We need the gear that swings the toy dinosaur's hips, through an overload clutch. Positions are along the hip shaft, outward from the gearbox's middle plane.

- Shaft: 5 mm steel hexagon. The gear must turn freely on it when the clutch slips.
- Driver: a toothed sector, module 1, 20°, 36 teeth to the full circle, shifted by -0.3. Its axis is 24 mm away, its teeth lie from 15.2 to 19.6 mm, and it turns the shaft three times as far as itself. One gap is marked, and the gear must be set to it by eye.
- Clutch dog: face at 9.0 mm, with two opposite teeth 1.1 mm high, between radii 3.1 and 4.4. Their flanks lean 50° one way and 65° the other. A spring pushes with 40 to 60 N.
- A crank's end at 19.7 mm takes that push.
- A cam disc of 18.3 mm radius turns 23.2 mm from the shaft, between 9.7 and 14.7 mm.

The clutch slips at 0.29 N·m, or 0.48 if dry. Greased, slow, 200,000 a year.

A third of 36 teeth makes 12, of module 1, shifted by +0.3 to suit the sector. At 0.29 N·m the tooth load is 0.29/0.006 = 48 N, and 80 N if the clutch is dry. The teeth are 4.5 mm wide and cover the whole sector.

Their tips reach 7.15 mm from the shaft, but the cam leaves only 4.9. So the teeth start at 15.2 mm, 0.5 clear of the cam, and a slim sleeve of 9.1 mm diameter runs past it to the clutch.

The part is moulded in acetal, which slides well on the steel shaft. A round bore of 5.9 mm turns on the hexagon's corners, which measure 5.77 across, and still leaves the sleeve about 1.5 mm of wall.

The sleeve's end has two notches with the dog's own flanks and a little play. A small dot marks the tooth that belongs in the sector's marked gap.

The part in CadQuery (millimetres):

```python
"""Hip pinion. Loose on the hip shaft and backed by the left crank; the dog sits in two notches in its sleeve."""

import math
import cadquery as cq

PIN_LAND = 5
HIP = (86, 36)
SECTOR_MODULE = 1
BACKLASH = 0.1
SHIFT = 0.3
HIP_TEETH = 12
SECTOR_TEETH = 36
TIMING_DOT = 0.9
CAM_AXIS = (65, 45.8)
LEVER_TO_CAM = 21.3
LEVER_W = (15.2, 19.6)
HIP_HEX = 5
JOURNAL_W = 19.7
CLUTCH_W = (-6.2, -4.4, 6.1, 9.1)  # the hub's back, the spring's seat, the dog's back, the pinion's end
SLEEVE_D = 9.1
DOG_R = (3.1, 4.4)
DOG_HIGH = 1
DOG_FLANKS = (50, 65)  # from the axis, rearing and folding: the dog lets go sooner where the cam falls steeply
CASE_DRAFT = 0.6


def polar(centre, radius, angle):
    return centre[0] + radius * math.cos(math.radians(angle)), centre[1] + radius * math.sin(math.radians(angle))


def bearing(a, b):
    """The direction from a to b, in degrees."""
    return math.degrees(math.atan2(b[1] - a[1], b[0] - a[0]))


def crossing(a, ra, b, rb, hand):
    """The point ra from a and rb from b, left (1) or right (-1) of the way from a to b."""
    d = math.dist(a, b)
    return polar(a, ra, bearing(a, b) + hand * math.degrees(math.acos((d * d + ra * ra - rb * rb) / (2 * d * ra))))


def turned(profile):
    """A body of revolution from (radius, level) about the Z axis."""
    return cq.Workplane("XZ").polyline(profile).close().revolve(360, (0, 0), (0, 1))


LEVER_AXIS = crossing(HIP, SECTOR_MODULE * (HIP_TEETH + SECTOR_TEETH) / 2, CAM_AXIS, LEVER_TO_CAM, -1)
HIP_RUN = round(HIP_HEX / math.cos(math.radians(30)) + 0.1, 1)  # a bore that turns on the hexagon's corners
PRESSURE = math.radians(20)


def half_tooth(teeth, module, shift, radius, backlash=BACKLASH):
    """Half the angle that an involute tooth takes up at a radius, in degrees."""
    involute = lambda a: math.tan(a) - a
    base = module * teeth / 2 * math.cos(PRESSURE)
    thick = module * (math.pi / 2 + 2 * shift * math.tan(PRESSURE)) - backlash / 2
    return math.degrees(thick / (module * teeth) + involute(PRESSURE) - involute(math.acos(min(base / radius, 1))))


def gear_outline(level, teeth, module, shift, start=0):
    """A spur gear's outline with a tooth at the angle start."""
    pitch = module * teeth / 2
    root, tip, base = pitch + module * (shift - 1.25), pitch + module * (shift + 0.85), pitch * math.cos(PRESSURE)
    radii = [root, base, (base + tip) / 2, tip]
    sketch = cq.Workplane("XY", origin=(0, 0, level))
    for k in range(teeth):
        middle = start + 360 * k / teeth
        right, left = [[polar((0, 0), r, middle + s * half_tooth(teeth, module, shift, r)) for r in radii] for s in (-1, 1)]
        sketch = sketch.lineTo(*right[0]) if k else sketch.moveTo(*right[0])
        sketch = (
            sketch.lineTo(*right[1])
            .threePointArc(right[2], right[3])
            .lineTo(*left[3])
            .threePointArc(left[2], left[1])
            .lineTo(*left[0])
        )
    return sketch.close()


def pin_bore(d, low, high, land=PIN_LAND):
    """A bore with a lead-in at each end. It bears in the middle, and opens toward its ends to free the core pins."""
    run = (high - low - land) / 2
    mouth = d / 2 + run * math.tan(math.radians(CASE_DRAFT))
    waist = [(d / 2, low + run), (d / 2, high - run)]
    return turned([(0, low), (mouth + 0.15, low), (mouth, low + 0.3), *waist, (mouth, high - 0.3), (mouth + 0.15, high), (0, high)])


def dog_tooth(radii, play=0):
    """A tooth with screw flanks, which climbs out under overload."""
    foot, crest = CLUTCH_W[3] - 0.2, CLUTCH_W[3] + DOG_HIGH
    twist = {hand: 2 * math.tan(math.radians(lean)) / sum(DOG_R) for hand, lean in zip((-1, 1), DOG_FLANKS)}
    edge = lambda r, w, hand: cq.Vector(r, hand * (r * (0.12 + twist[hand] * (crest - w)) + play), w)
    top = crest + 5 * play
    sections = [
        cq.Wire.makePolygon([edge(r, foot, -1), edge(r, foot, 1), edge(r, top, 1), edge(r, top, -1)], close=True)
        for r in radii
    ]
    return cq.Workplane(obj=cq.Solid.makeLoft(sections, True))


PINION_START = bearing(HIP, LEVER_AXIS) + 180 / HIP_TEETH

foot, end = LEVER_W[0], CLUTCH_W[3]
sleeve_end = SLEEVE_D / 2 - (foot - end) * math.tan(math.radians(CASE_DRAFT))
sleeve = turned([(0, end), (sleeve_end, end), (SLEEVE_D / 2, foot), (0, foot)])
notch = dog_tooth((DOG_R[0] - 0.7, DOG_R[1] + 0.4), 0.03)
timing_dot = (
    cq.Workplane("XY", origin=(0, 0, foot))
    .moveTo(*polar((0, 0), 5.6, PINION_START))
    .circle(TIMING_DOT / 2)
    .extrude(0.3)
)

result = (
    gear_outline(foot, HIP_TEETH, SECTOR_MODULE, SHIFT, start=PINION_START)
    .extrude(JOURNAL_W - foot)
    .union(sleeve)
    .cut(pin_bore(HIP_RUN, end, JOURNAL_W))
    .cut(notch)
    .cut(notch.rotate((0, 0, 0), (0, 0, 1), 180))
    .cut(timing_dot)
)
```
